- Ten a year are needed of this fastener half. It holds the right side panel of an indoor robot against an inner metal cover, and lets go when service staff pull the panel straight off sideways.
- Datum: robot axis at floor level.
- The cover is 2 mm thick, its outer face 221.5 mm to the right. It holds a rubber grommet with an 8 mm bore, 60 mm forward and 500 mm up. The grommet stands 2 mm proud on both faces.
- The panel is 4 mm ABS. Its inner face curves past the grommet, 9 to 12 mm outside the cover.
- The outside of the panel must stay unmarked.
- A visitor may pull the panel's edge with 30 N.

The panel comes straight off, so a stud that snaps into the grommet is the simplest latch. The rubber does the yielding, and the stud can be stiff.

The stud is 8 mm thick to fill the bore. Past a grip of 6.1 mm, which is the grommet's 6 mm plus a little play, it swells to 9.2 mm and then tapers to 6 mm as a lead-in. How hard it holds depends on the rubber, so the 30 N has to be tried.

The stud grows from a pad 36 mm square, whose flat face rests on the grommet. The pad's back follows the panel's curve, which makes it about 7 to 10 mm thick. Printing gives that shape without a tool.

ABS lets solvent cement bond the pad to the panel with no mark outside. It is printed with the stud lying level, so the layers run along the stud and a pull doesn't part them.

The part in CadQuery (millimetres):

```python
"""Right latch boss."""

import math
import cadquery as cq

WALL = 4  # formed ABS
DECK, DECK_EDGE, CROWN = 850, 20, 3  # the deck falls by CROWN degrees to each side, which is the draft of its tool
WAIST = 305
RIDGE = 2  # the skin rises so far toward the seam, which gives the tool its draft there
SHELL_ROWS = [(285, -265, 216, -248, 24, 238, 238, 271, 0.23),
              (400, -274, 218, -236, 26, 240, 240, 271, 0.23),
              (515, -269, 218, -209, 28, 240, 241, 271, 0.23),
              (630, -241, 216, -168, 32, 232, 243, 270, 0.19),
              (710, -211, 212, -134, 36, 223, 245, 268, 0.14),
              (830, -166, 196, -83, 42, 204, 248, 265, 0.08)]
SHOULDER = (-27, 49)  # y between which the leaning flank steps out to the shoulder
COVER_T = 2
COVER_HALF = 219.5
LATCH = (-60, 500)


def blend(rows, z):
    """The row at height z, on smooth curves through the given rows."""
    def rate(i):
        a, b = rows[max(i - 1, 0)], rows[min(i + 1, len(rows) - 1)]
        return [(q - p) / (b[0] - a[0]) for p, q in zip(a, b)]
    k = max(0, min(len(rows) - 2, sum(r[0] <= z for r in rows) - 1))
    h = rows[k + 1][0] - rows[k][0]
    t = (z - rows[k][0]) / h
    return [(1 + 2 * t) * (1 - t) ** 2 * a + t * (1 - t) ** 2 * h * p + t * t * (3 - 2 * t) * b + t * t * (t - 1) * h * q
            for a, b, p, q in zip(rows[k], rows[k + 1], rate(k), rate(k + 1))]


def corner(before, after):
    """The curve that rounds one stretch of an outline into the next."""
    p, q = before(1), after(0)
    u, v = p - before(0.999), after(0.001) - q
    u, v = (w / abs(w) * abs(q - p) * 0.37 for w in (u, v))
    return lambda t: p * (1 - t) ** 3 + (p + u) * 3 * t * (1 - t) ** 2 + (q - v) * 3 * t * t * (1 - t) + q * t ** 3


def shell_plan(z):
    """The left half of the shell's outline at z, from the front seam to the rear one: stretches that give x + iy for t from 0 to 1."""
    _, front, cx, cy, r, side, out, rear, full = blend(SHELL_ROWS, z)
    y0, y1 = SHOULDER
    flank_x = lambda y: side - (side - cx) * ((y1 - y) / (y1 - cy)) ** 2
    face = lambda t: complex(x := t * (cx - r), front + (cy - front) * (0.7 * (x / cx) ** 2 + 0.3 * (x / cx) ** 4) - RIDGE * (1 - t) ** 3)
    flank = lambda t: complex(flank_x(y := cy + r + t * (y0 - cy - r)), y)
    shoulder = lambda t: complex(flank_x(y := y0 + t * (y1 - y0)) + (out - side) * t * t * (3 - 2 * t), y)
    back = lambda a: complex(out * math.cos(a), (rear - y1) * math.sin(a)) / math.sqrt(1 - full * math.sin(2 * a) ** 2) + 1j * (y1 + RIDGE * (1 - math.cos(a)) ** 3)
    return [face, corner(face, flank), flank, shoulder, *(lambda t, k=k: back((k + t) * math.pi / 8) for k in range(4))]


def section(plan, z, wall=0, crown=0):
    """A half section of a skin, or of the room inside its wall."""
    stretches = []
    for here, above in zip(plan(z), plan(z + 1)):
        points = []
        for t in (i / 10 for i in range(11)):
            way = here(t + 1e-4) - here(t - 1e-4)
            inward = 1j * way / abs(way)
            lean = ((above(t) - here(t)) / inward).real
            points.append(here(t) + inward * wall * math.hypot(1, lean))
        stretches.append([stretches[-1][-1] if stretches else 1j * points[0].imag, *points[1:]])
    stretches[-1][-1] = 1j * stretches[-1][-1].imag
    rows = [[cq.Vector(p.real, p.imag, z - p.real * math.tan(math.radians(crown))) for p in s] for s in stretches]
    return cq.Wire.assembleEdges([*(cq.Edge.makeSpline(r, parameters=list(range(11))) for r in rows),
                                  cq.Edge.makeLine(rows[-1][-1], rows[0][0])])


def shell_sides(wall=0):
    """The shell's body from its foot up to the edge of the deck."""
    foot, top = WAIST - 10 - wall, DECK - DECK_EDGE
    return cq.Solid.makeLoft([section(shell_plan, foot + (top - foot) * i / 10, wall, CROWN) for i in range(11)])


seat, grip = COVER_HALF + COVER_T + 2, COVER_T + 4.1

pin = (
    cq.Workplane(cq.Plane(origin=(seat, *LATCH), xDir=(-1, 0, 0), normal=(0, 0, 1)))
    .polyline([(0, 0), (grip + 4.4, 0), (grip + 4.4, 3), (grip + 1.4, 4.6), (grip, 4), (0, 4)])
    .close()
    .revolve(360, (0, 0), (1, 0))
)

boss = (
    cq.Workplane("YZ", origin=(seat, *LATCH))
    .rect(36, 36)
    .extrude(25)
    .intersect(cq.Workplane(obj=shell_sides(WALL)))
    .union(pin)
)

result = boss.mirror("YZ")
```
